A stop lever is held on a 5 mm shaft by a plate that presses on the shaft's flat. Design the plate. Datum: midway between its two screws, on the flat; x along the row of screws, y toward the front along the shaft.

1. The flat is 0.5 deep, so 3 mm wide. It ends at y = 1.35, where the shaft becomes round again.
2. Two M2 screws at x = ±4.4, heads 3.8 across and 2 high, thread into the lever, whose face is 0.3 below the flat.
3. The shaft brings 0.43 N·m, reversing, with light blows at each end.
4. The lever's own hub, 4.2 in radius about the shaft's axis, begins at y = -2.35. The other neighbours leave y = ±2.85 free. Plate and screw heads must stay within 11.4 of the shaft's axis.
5. Indoor air. 20,000 a year.

The torque tries to lift the plate at one edge of the flat, 1.5 mm off centre: 430 / 1.5 = 287 N, if I ignore friction. With screws 8.8 apart, that bends the plate with 287 × 2.9 × 5.9 / 8.8 = 558 N·mm.

I make it 2.5 thick and 4.4 wide. A notch 1.05 deep in the front edge clears the round part of the shaft, or the plate would sit on that and not on the flat. It leaves 3.35 of width, so the stress is 558 / (3.35 × 2.5² / 6) = 160 MPa. The blows and the screws' preload come on top. I therefore choose C45, hardened after cutting and tempered to 30 to 35 HRC, with zinc against rust. Harder steel could crack under the screws' steady pull, from the hydrogen that zinc plating leaves in it.

The outline is blanked from soft strip. The 2.2 screw holes are narrower than the plate is thick, which is hard on a punch, so they are drilled. At 14.2 long, the plate leaves metal all round them.

The part in FreeCAD (millimetres):

```python
"""Lever retainer."""

import FreeCAD as App
import Part
from FreeCAD import Vector

M2_CLEAR = 2.2
SHORT_END, SHORT_FLAT = 9, 6  # from the housing's rear face to the shaft's end, and the length of the flat there
LEVER_Z, CLAMP_H = 2, 4.7
CLAMP_SCREW_X = 4.4
RETAINER_L, RETAINER_W, RETAINER_T = 14.2, 4.4, 2.5


def rounded_box(length, width, height, radius):
    """A box centred on the z axis, standing on z = 0, with its upright edges rounded."""
    box = Part.makeBox(length, width, height, Vector(-length / 2, -width / 2, 0))
    upright = [e for e in box.Edges if e.BoundBox.ZLength > height / 2]
    return box.makeFillet(radius, upright)


def lever_retainer_plate():
    """The plate; the notch on its +y edge clears the round part of the shaft."""
    notch = SHORT_END - SHORT_FLAT + 0.2 - (LEVER_Z + (CLAMP_H - RETAINER_W) / 2)
    body = rounded_box(RETAINER_L, RETAINER_W, RETAINER_T, 1.8)
    cutter = rounded_box(4.4, 2 * notch, RETAINER_T + 2, 0.7)
    return body.cut(cutter.translated(Vector(0, RETAINER_W / 2, -1)))


plate = lever_retainer_plate()
for x in (-CLAMP_SCREW_X, CLAMP_SCREW_X):
    plate = plate.cut(Part.makeCylinder(M2_CLEAR / 2, RETAINER_T + 2, Vector(x, 0, -1)))

result = plate
Part.show(result)
```
